A lens shade slides on an aluminium rail through a cast guide. We need the bearing piece between rail and casting on the upper side, one left and one right: 6,000 a year.

Take the rail's centreline and the top of its side ribs as datum. The ribs run from 12 to 16.2 mm off centre, and the casting's roof is 1.1 mm above them. A spine on the rail has its flank 4.3 mm off centre and rises 2.4 mm above the ribs, but 6.7 mm at the rail's hinge, which also runs through the guide. The casting's wall beside it is 5.35 mm off centre, and its arch over the spine is 7.6 mm above the ribs. The guide is 30.4 mm long.

A sprung plug of 2.4 mm comes down through the roof at mid-length, 13.3 mm off centre, and must reach the rib. Total play up and down is to be 0.1 mm. Friction must stay near 0.08 without grease, as dust sticks to it. A knock can press 127 N on one end of the pair.

Dry friction near 0.08 points to PTFE. The lining is milled from sheet, which needs no mould.

It is an L in section. The flat part is 1 mm thick and reaches 15.8 mm off centre, so it covers most of the rib's top. In the 1.1 mm gap it leaves the 0.1 mm of play asked for. The leg, also 1 mm thick, stands 4 mm high between the spine and the casting, with 0.05 mm to spare. It guides the rail sideways, so no metal rubs there either.

The piece runs the full 30.4 mm, because a longer bearing lowers the end load from a knock.

A 2.6 mm hole lets the plug through to the rib. The plug also pins the lining lengthwise, so it needs no glue, which PTFE would not take. The hole is at mid-length, so the same piece turned round fits the other side.

CAD program (FreeCAD, mm):

```python
"""Roof lining."""

import FreeCAD as App
import Part
from FreeCAD import Vector

SPINE_W = 8.6
GUIDE_PLAY = 0.1
LINING, LINING_W, LINING_L, LINING_LEG = 1, 31.6, 30.4, 4
ARCH_W = SPINE_W + GUIDE_PLAY + 2 * LINING
PLUG_X = 13.3
PLUG_CLEAR = 2.6

inner = ARCH_W / 2 - LINING
profile = Part.makePolygon([
    Vector(x, -LINING_L / 2, z)
    for x, z in [
        (inner, 0),
        (LINING_W / 2, 0),
        (LINING_W / 2, LINING),
        (ARCH_W / 2, LINING),
        (ARCH_W / 2, LINING_LEG),
        (inner, LINING_LEG),
        (inner, 0),
    ]
])
lining = Part.Face(profile).extrude(Vector(0, LINING_L, 0))
lining = lining.cut(Part.makeCylinder(PLUG_CLEAR / 2, LINING, Vector(PLUG_X, 0, 0)))

result = lining
Part.show(result)
```
